Motors ship with an oiled, ground shaft end that must arrive without rust or dents, and the oil seal behind it must stay free of dust. We want a cover that pushes on and pulls off by hand, 20,000 a year.

Datum: the shaft's shoulder. Ahead of it the shaft is 22 mm across and 47 mm long. A key 8 mm wide stands out to 14 mm from the axis over the outer 36 mm. The shoulder itself is 30 mm across. The seal's face lies 2 mm behind it and is 47 mm across; the cover must not press on it. In front and to the sides there is room to spare in the carton. It has to stay on through transport shocks, and it is thrown away at the customer's.

A throwaway cover should be cheap and soft, so I mould it in LDPE with 1 mm walls. It cannot scratch a ground shaft, and it stretches enough to grip.

The inside is 47.3 mm deep, so the mouth seats on the shoulder before the shaft touches the closed end. It widens by 0.6° towards the mouth, which lets it off the core and makes it easy to start on the shaft. A side pocket takes the key.

The grip comes from three ribs near the closed end, each 1 mm wide and 18 long. Their crests lie on 21.5 mm, so they squeeze the shaft by 0.5 mm on diameter. Narrow ribs yield, so the cap still pulls off by hand.

A brim 41.5 mm across covers the seal's lip. Its skirt reaches back 1.7 mm, which leaves 0.3 mm to the seal's face. The gate's stub sits in a dimple in the end.

The part in CadQuery (millimetres):

```python
"""Shaft cap. z = 0 bears on the shaft's shoulder; the key pocket points along X."""

from math import radians, tan
import cadquery as cq

SHAFT_D = 22
SHAFT_END_L = 47
KEY_W = 8
CAP_WALL, CAP_DRAFT, CAP_GRIP, CAP_END_GAP = 1, 0.6, 0.1, 0.3
CAP_KEY_REACH, BRIM_D, BRIM_SKIRT, BRIM_BEAD = 19, 41.5, 1.7, 0.3
CAP_ROOT_R, CAP_DIMPLE_D, CAP_DIMPLE, CAP_GATE_D = 0.8, 4, 0.2, 1.6
CAP_RIB_W, CAP_RIB_L, CAP_RIB_GRIP = 1, 18, 0.5
FRONTWARD = cq.Plane(origin=(0, 0, 0), xDir=(1, 0, 0), normal=(0, 0, -1))


def lean(height, angle):
    return height * tan(radians(angle))


def half_section(points):
    """A closed (radius, z) outline, ready to revolve about Z."""
    return cq.Workplane("XZ").polyline(points).close()


CAP_DEPTH = SHAFT_END_L + CAP_END_GAP


def cap_finger(wall):
    """The room for shaft and key, with that much wall round it."""
    r, length, grow = (SHAFT_D - CAP_GRIP) / 2 + wall, CAP_DEPTH + wall, lean(CAP_DEPTH + wall, CAP_DRAFT)
    reach, width = CAP_KEY_REACH - CAP_WALL + wall + grow, KEY_W + 2 * (wall + grow) - 0.1
    outline = cq.Sketch().rect(reach, width).vertices().fillet(0.7 + wall / 2)
    key = cq.Workplane(FRONTWARD).center(reach / 2, 0).placeSketch(outline).extrude(length, taper=CAP_DRAFT)
    shaft = half_section([(0, 0), (r + grow, 0), (r, -length), (0, -length)]).revolve(360, (0, 0), (0, 1))
    if wall:
        shaft = shaft.faces("<Z").edges().fillet(wall / 2)
    return key.union(shaft)


brim, bead = BRIM_D / 2, -CAP_WALL - BRIM_BEAD
cap = cap_finger(CAP_WALL).union(
    half_section([(0, -CAP_WALL), (brim - CAP_WALL, -CAP_WALL), (brim - CAP_WALL + 0.2, bead), (brim - 0.1, bead), (brim, BRIM_SKIRT),
                  (brim - CAP_WALL + 0.1, BRIM_SKIRT), (brim - CAP_WALL, 0), (0, 0)]).revolve(360, (0, 0), (0, 1))
)
cap = (
    cap.edges("%CIRCLE")
    .filter(lambda e: abs(e.Center().z + CAP_WALL) < 1e-4 and SHAFT_D / 2 < e.radius() < CAP_KEY_REACH)
    .fillet(CAP_ROOT_R)
)

tip = -CAP_DEPTH - CAP_WALL
dimple = half_section([(0, tip), (CAP_DIMPLE_D / 2, tip), (CAP_DIMPLE_D / 3, tip + CAP_DIMPLE), (0, tip + CAP_DIMPLE)]).revolve(360, (0, 0), (0, 1))
gate = cq.Workplane("XY", origin=(0, 0, tip)).circle(CAP_GATE_D / 2).extrude(CAP_DIMPLE)
cap = cap.cut(dimple).union(gate)  # the gate's stub stays in its dimple
cap = cap.cut(cap_finger(0))

crest, root = (SHAFT_D - CAP_RIB_GRIP) / 2, (SHAFT_D + CAP_WALL) / 2
rib = half_section(
    [(crest, -CAP_DEPTH), (root, -CAP_DEPTH), (root, CAP_RIB_L + 4 - CAP_DEPTH), (crest, CAP_RIB_L - CAP_DEPTH)]
).extrude(CAP_RIB_W / 2, both=True)
for angle in (60, 180, 300):
    cap = cap.union(rib.rotate((0, 0, 0), (0, 0, 1), angle))

result = cap
```
